- Spans the spur gears in a robot gripper and holds the upper layshaft bearing and the worm's foot bearing. Datum: worm axis, at the face of the motor plate below, z upward.
- Motor plate: 3 mm dowels standing at (±27, 0); M3 screws pass up at (±27, ±6).
- Housing, above: flat face at z 11.9 and a 20 mm pilot bore on the axis, 16.6 mm above the datum at its end.
- Foot bearing: 8 × 16 × 5, on the axis, z 10.4–15.4, pressed on the worm shaft, free to float endwise. Side load up to 400 N.
- Layshaft bearing: 4 × 9 × 2.5 at (0, 14), underside at z 8.8. Side load up to 135 N.
- Gears below z 8.8: 28.7 mm across at (0, 14), 21.7 mm on the axis.
- Room: 65 × 21.8 mm for the arms; the middle is 32 mm wide in x and runs from y −23 to 29.6.
- 800 a year.

Both bearing seats must agree with the dowels, or the gears bind. One milled piece of 6061-T6 lets me bore seats and dowel holes in a single holding; the pilot boss is cut in a second.

Two legs stand 46 mm apart, well clear of the 28.7 mm gear, and carry the screws and dowels. The dowel holes are 3.02 mm, so the motor plate can be drawn off for service.

The boss is 19.97 mm across and enters the housing's pilot, which centres the worm's foot. Inside it a 16.006 mm seat lets the foot bearing slide, with 0.2 mm of end room. The worm can grow with heat without loading it. The wall round this seat is 2 mm in the boss, but only 1.5 mm toward the layshaft bearing's seat, and 0.9 mm between their chamfered mouths.

The layshaft bearing is a light press in 8.994 mm, so it stays in the bridge while the shaft slides out. Its seat leaves only a 0.4 mm lip under the housing's face, which is enough because it carries no thrust.

CAD program (OpenSCAD, mm):

```openscad
// Gear bridge.

$fn = 96;
eps = 0.01;

CLEAR_3 = 3.4;
LEAD_IN = 0.3;
SEAT = 0.02;  // play of the dowels in their holes
// outer rings: the layshaft bearing's is pressed in, the foot bearing's slides (H7); end room above each
RING_PRESS = 0.006;
RING_SLIP = 0.006;
RING_FLOAT = 0.2;
GEAR_ROOM_TOP = 37.3;
PILOT_D = 20;
MODULE = 0.5;
PINION_TEETH = 14;
OUTPUT_TEETH = 42;
LAY_Y = MODULE * (PINION_TEETH + OUTPUT_TEETH) / 2;
MOTOR_Z = 22.3;
CARRIER_T = 3.1;
CARRIER_ARM = [63, 20.6];
CARRIER_CORNER = 4.2;
CARRIER_TOP = MOTOR_Z + CARRIER_T;
BRIDGE_SCREW_AT = [27, 6];
BRIDGE_SPAN = 46;
BRIDGE_LOBE_R = 7;
BRIDGE_BOSS_TOP = 41.6;
BRIDGE_DOWEL_D = 3;
LAY_BEARING = [4, 9, 2.5];
FOOT_BEARING = [8, 16, 5];
FOOT_BEARING_Z = 35.8;
LAY_LIP_D = 7.6;
FOOT_LIP_D = 14;
LAY_PINION_Z = 28.9;
LAY_PINION_W = 5;
LAY_COLLAR = [5.4, 0.3];
BRIDGE_UNDER = LAY_PINION_Z + LAY_PINION_W + LAY_COLLAR[1];

FOOT_SEAT_D = FOOT_BEARING[1] + RING_SLIP;
LAY_TOP_SEAT_D = LAY_BEARING[1] - RING_PRESS;  // this bearing stays in the bridge, and the layshaft slides into it
BRIDGE_H = GEAR_ROOM_TOP - CARRIER_TOP;
BRIDGE_LEG = BRIDGE_UNDER - CARRIER_TOP;
BRIDGE_BOSS_H = BRIDGE_BOSS_TOP - CARRIER_TOP;
FOOT_SEAT = FOOT_BEARING_Z + FOOT_BEARING[2] + RING_FLOAT - CARRIER_TOP;
BRIDGE_BOSS_D = PILOT_D - 0.03;

// A hole up through everything above z = 0.
module hole(d) {
    translate([0, 0, -eps])
        cylinder(h = BRIDGE_BOSS_H + 1, d = d);
}

// A chamfer in the mouth of a hole that opens downward at z = 0.
module lead_in(d) {
    translate([0, 0, -eps])
        cylinder(h = LEAD_IN + eps, r1 = d / 2 + LEAD_IN + eps, r2 = d / 2);
}

// A bearing seat entered from below, with a lip above it.
module bearing_seat(lip_d, seat_d, depth) {
    hole(lip_d);
    translate([0, 0, -eps])
        cylinder(h = depth + eps, d = seat_d);
    lead_in(seat_d);
}

// The bar that reaches the four bridge screws, joined to the lobe over the layshaft.
module bridge_outline() {
    offset(r = -CARRIER_CORNER) offset(delta = CARRIER_CORNER) {
        offset(r = CARRIER_CORNER)
            square([CARRIER_ARM[0] - 2 * CARRIER_CORNER, CARRIER_ARM[1] - 2 * CARRIER_CORNER], center = true);
        hull() {
            circle(r = BRIDGE_LOBE_R);
            translate([0, LAY_Y + 1])
                circle(r = BRIDGE_LOBE_R);
        }
    }
}

module boss() {
    cylinder(h = BRIDGE_BOSS_H - LEAD_IN, d = BRIDGE_BOSS_D);
    translate([0, 0, BRIDGE_BOSS_H - LEAD_IN])
        cylinder(h = LEAD_IN, r1 = BRIDGE_BOSS_D / 2, r2 = BRIDGE_BOSS_D / 2 - LEAD_IN);
}

difference() {
    union() {
        linear_extrude(BRIDGE_H)
            bridge_outline();
        boss();
    }

    // room between the legs
    translate([-BRIDGE_SPAN / 2, -30, -1])
        cube([BRIDGE_SPAN, 60, BRIDGE_LEG + 1]);

    // bearings
    translate([0, 0, BRIDGE_LEG]) {
        bearing_seat(FOOT_LIP_D, FOOT_SEAT_D, FOOT_SEAT - BRIDGE_LEG);
        translate([0, LAY_Y, 0])
            bearing_seat(LAY_LIP_D, LAY_TOP_SEAT_D, LAY_BEARING[2] + RING_FLOAT);
    }

    // screws and dowels
    for (sx = [1, -1]) {
        for (sy = [1, -1])
            translate([sx * BRIDGE_SCREW_AT[0], sy * BRIDGE_SCREW_AT[1], 0])
                hole(CLEAR_3);
        translate([sx * BRIDGE_SCREW_AT[0], 0, 0]) {
            hole(BRIDGE_DOWEL_D + SEAT);
            lead_in(BRIDGE_DOWEL_D + SEAT);
        }
    }
}
```
